In a slotted-barrel air cylinder this band closes the slot from inside, against 8.3 bar and 12.4 at proof. Along x from the barrel's middle, the barrel ends at ±416.1 mm and the caps at ±442.1; the band is locked in both caps and drawn taut by a pin at ±438.6. Its seat is 15 mm wide, and at the seat the slot is about 5 mm across. Rubber piston seals slide along its underside and must follow its edges. Magnets hold it up. Where the piston's 88 mm yoke passes, the band runs 6 mm lower, and it has 56 mm at each end of the yoke to get back to its seat. Show it with the yoke centred at x 269. It flexes with every stroke. Quantity: 1,200 a year.

The band must be thin enough to flex for life and stiff enough to bridge the slot. Full-hard 301, 0.2 mm thick, does both, and hard rolling makes it magnetic. Across 5 mm at proof pressure it sees 0.75 × 1.24 × 5²/0.2² = 580 MPa, well below yield.

It dips 6 mm on arcs of radius 80, which takes 43.4 mm at each end of the yoke. Bending stress is 193,000 × 0.1/80 = 240 MPa, against about 550 endurable.

At 14 mm wide it leaves 0.5 mm of seat free at each side. The lower edges are bevelled at 4 degrees to 0.05 mm, so the seals ride over a slope and not a 0.2 mm step.

Slit strip with dressed edges is cut to 884.3 mm. The dip takes up 1.1 mm of that, so the fitted band ends 0.5 short of each cap's face. A 2.5 mm hole near each end takes the pin. The bevels are ground.

The model, in FreeCAD:

```python
"""Inner band."""

import math
import FreeCAD as App
import Part
from FreeCAD import Vector

STROKE = 23 * 25.4
DEAD = 150  # end face to carriage centre at the end of the stroke
LENGTH = STROKE + 2 * DEAD
POSE = 269  # carriage centre from the middle of the barrel
CAP_L = 26
BARREL_L = LENGTH - 2 * CAP_L
BAND_T, BAND_R = 0.2, 80
BAND_L = LENGTH - 1
DRAW_D, DRAW_X = 2.5, 22.5  # a hole at each end, beyond the lock, for the pin or hook that draws the band taut
INNER_W, INNER_DIP = 14, 6
BEVEL_ANGLE, BEVEL_EDGE = 4, 0.05  # so shallow that the seals follow it
YOKE_L = 88


def tan(degrees):
    return math.tan(math.radians(degrees))


def swing(rise):
    """Length along x of the two arcs that take a band up or down by rise."""
    return 2 * BAND_R * math.sin(math.acos(1 - abs(rise) / (2 * BAND_R)))


def swing_arcs(start, end):
    """The two arcs from start to end, level at both and tangent where they meet."""
    rise = end.z - start.z
    turn = math.acos(1 - abs(rise) / (2 * BAND_R))
    middle = (start + end) * 0.5
    # from the level end of an arc to the point halfway along it
    step = Vector(BAND_R * math.sin(turn / 2), 0, math.copysign(BAND_R * (1 - math.cos(turn / 2)), rise))
    return [Part.Arc(start, start + step, middle).toShape(), Part.Arc(middle, end - step, end).toShape()]


def band_path(rise):
    """A band's middle line: straight, and sprung by rise where the yoke passes."""
    run = swing(rise)
    left, right = POSE - YOKE_L / 2, POSE + YOKE_L / 2
    a, b = Vector(-BAND_L / 2, 0, 0), Vector(left - run, 0, 0)
    c, d = Vector(left, 0, rise), Vector(right, 0, rise)
    e, f = Vector(right + run, 0, 0), Vector(BAND_L / 2, 0, 0)
    return Part.Wire(
        [Part.makeLine(a, b)]
        + swing_arcs(b, c)
        + [Part.makeLine(c, d)]
        + swing_arcs(d, e)
        + [Part.makeLine(e, f)]
    )


INNER_HOLES = [(end * (BARREL_L / 2 + DRAW_X), DRAW_D) for end in (-1, 1)]

half, bevel = INNER_W / 2, (BAND_T - BEVEL_EDGE) / tan(BEVEL_ANGLE)
side = [(half - bevel, -BAND_T / 2), (half, BAND_T / 2 - BEVEL_EDGE), (half, BAND_T / 2)]
outline = side + [(-y, z) for y, z in side[::-1]]
profile = Part.makePolygon([Vector(-BAND_L / 2, y, z) for y, z in outline + outline[:1]])
band = band_path(-INNER_DIP).makePipeShell([profile], True, False)
for x, d in INNER_HOLES:
    band = band.cut(Part.makeCylinder(d / 2, 2 * BAND_T, Vector(x, 0, -BAND_T)))

result = band.removeSplitter()
Part.show(result)
```
